Two parallel shafts of a hand-cranked fruit crusher run in a support at each end. The supports hold the shafts at a fixed spacing against the force of the fruit and gears.

Datum: the middle of the rail top on which the support stands. The rail is 25.4 mm wide with 2.5 mm corner radii, so 20.4 mm of its top is flat.
- Shaft axes: 14 mm above the rail, at 28 mm on each side of the middle.
- Journals: 15.75 mm on one side and 11.75 mm on the other.
- Each shaft has a shoulder 11.1 mm inward from the middle of the rail. The support's inner face stops it endways, with 0.6 mm of play at each end.
- The rail has M6 screw holes at 0 and ±52 mm along it.
- Speed: 60 turns a minute.
- Peak load in a jam: about 1.2 kN on the larger journal and 0.9 kN on the smaller, up or down. Steady work gives about a third.
- Juice, hosing and a drop of edible oil; the oil must be added from above.
- 8,000 a year, two per machine, the same piece at both ends.

One piece with both bores fixes the 56 mm spacing in the mould, so the fitter has nothing to align. Acetal runs on stainless steel with little oil and doesn't rust. At 8,000 a year it can be injection moulded, with slides for the bores.

The bores are 16 and 12 mm, 0.25 mm over the journals, and run the full 21 mm width. At 1.2 kN the bearing pressure is 1,200 / (15.75 × 21) = 3.6 MPa. A 4 mm hole through the top of each boss takes the oil.

The underside is cored to walls of about 3 mm, so that thick sections don't sink. Both bosses are 3.5 mm thick over their upper half, so the one round the 16 mm bore is 23 mm across and the one round the 12 mm bore 19 mm. At 23 mm the smaller bore's boss would measure (23 − 12) / 2 = 5.5 mm there and might sink or hold voids. The pockets under them are 19.5 and 15.5 mm long. Ribs and round pillars carry the load to the three screws. The block is symmetrical front to back and fits either end.

The base may warp in cooling; its screws pull it flat. The bosses' strength in a jam is to be tested.

The part in FreeCAD (millimetres):

```python
"""Bearing block."""

import math

import FreeCAD as App
import Part
from FreeCAD import Vector

M6 = 6
M6_CLEAR = 6.6
CENTRES, AXIS_H, DRIVEN_BORE = 56, 14, 12
DRIVE_BORE = 16
BLOCK_LEN, BLOCK_W, BLOCK_BASE, BLOCK_SCREW, OIL_D = 120, 21, 8, 52, 4
BOSS_WALL = 3.5  # the same over both bores, so that neither boss sinks
BLOCK_WALL, BLOCK_RIB, BORE_WALL = 3, 2.4, 2  # cored underside
BORES = [(-CENTRES / 2, DRIVE_BORE), (CENTRES / 2, DRIVEN_BORE)]

X, Y, Z = Vector(1, 0, 0), Vector(0, 1, 0), Vector(0, 0, 1)


def trapezoid(plane, width, height, angle, depth, x=0):
    """Symmetric prism on z = 0, width across its wider end, extruded to both sides."""
    inset = height / math.tan(math.radians(angle))
    bottom = width / 2 + min(inset, 0)
    top = width / 2 - max(inset, 0)
    across, along = (X, Y) if plane == "XZ" else (Y, X)
    start = Vector(x, 0, 0) - along * depth
    outline = [(-bottom, 0), (bottom, 0), (top, height), (-top, height), (-bottom, 0)]
    wire = Part.makePolygon([start + across * u + Z * v for u, v in outline])
    return Part.Face(wire).extrude(along * (2 * depth))


def pocket(length, height, x=0):
    """Drafted pocket core with rounded corners."""
    width = BLOCK_W - 2 * BLOCK_WALL
    cx, cy = length / 2 - 1, width / 2 - 1
    corner = Part.makeCone(
        1, 1 - height * math.tan(math.radians(1)), height, Vector(0, 0, 0), Z, 90
    )
    parts = [trapezoid("YZ", width, height, 89, cx, x)]
    for i, (sx, sy) in enumerate([(1, 1), (-1, 1), (-1, -1), (1, -1)]):
        turned = corner.rotated(Vector(0, 0, 0), Z, 90 * i)
        parts.append(turned.translated(Vector(x + sx * cx, sy * cy, 0)))
    body = trapezoid("XZ", length, height, 89, cy, x)
    return body.multiFuse(parts).removeSplitter()


def cross_cylinder(radius, depth, x):
    """Cylinder along Y on a bore axis, extruded to both sides."""
    return Part.makeCylinder(radius, 2 * depth, Vector(x, -depth, AXIS_H), Y)


block = trapezoid("XZ", BLOCK_LEN, BLOCK_BASE, 88, BLOCK_W / 2)
for x, bore in BORES:
    r = bore / 2 + BOSS_WALL
    arch_x = r * math.cos(math.radians(3))
    arch_y = r * math.sin(math.radians(3))
    right = Vector(x + arch_x, -BLOCK_W / 2, AXIS_H + arch_y)
    crown = Vector(x, -BLOCK_W / 2, AXIS_H + r)
    left = Vector(x - arch_x, -BLOCK_W / 2, AXIS_H + arch_y)
    foot_left = Vector(x - r - 0.7, -BLOCK_W / 2, 1)
    foot_right = Vector(x + r + 0.7, -BLOCK_W / 2, 1)
    outline = Part.Wire(
        [
            Part.Arc(right, crown, left).toShape(),
            Part.LineSegment(left, foot_left).toShape(),
            Part.LineSegment(foot_left, foot_right).toShape(),
            Part.LineSegment(foot_right, right).toShape(),
        ]
    )
    boss = Part.Face(outline).extrude(Vector(0, BLOCK_W, 0))
    block = block.fuse(boss).removeSplitter()
# the edges across the block at the top of its base
edges = [
    e
    for e in block.Edges
    if abs(e.CenterOfMass.z - BLOCK_BASE) < 0.01 and abs(e.CenterOfMass.y) < 0.01
]
block = block.makeFillet(1.5, edges)

core = pocket(2 * BLOCK_SCREW + M6_CLEAR, BLOCK_BASE - BLOCK_WALL)
for x, bore in BORES:
    core = core.fuse(pocket(bore + 2 * BOSS_WALL - 3.5, AXIS_H - bore / 3, x))
core = core.removeSplitter()
pillar = Part.makeCone(M6 - 0.1, M6 + 0.1, BLOCK_BASE)
for x in (-BLOCK_SCREW, 0, BLOCK_SCREW):
    core = core.cut(pillar.translated(Vector(x, 0, 0)))
for x, bore in BORES:
    bore_wall = cross_cylinder(bore / 2 + BORE_WALL, BLOCK_W, x)
    core = core.cut(trapezoid("XZ", BLOCK_RIB, AXIS_H, 91, BLOCK_W, x).fuse(bore_wall))
core = core.cut(trapezoid("YZ", BLOCK_RIB, AXIS_H, 91, BLOCK_SCREW))
block = block.cut(core)

for x in (-BLOCK_SCREW, 0, BLOCK_SCREW):
    block = block.cut(Part.makeCylinder(M6_CLEAR / 2, BLOCK_BASE, Vector(x, 0, 0)))
for x, bore in BORES:
    shaft = cross_cylinder(bore / 2, BLOCK_W / 2, x)
    oil = Part.makeCylinder(OIL_D / 2, bore / 2 + BOSS_WALL + 1, Vector(x, 0, AXIS_H))
    block = block.cut(shaft).cut(oil)

result = block.removeSplitter()
Part.show(result)
```
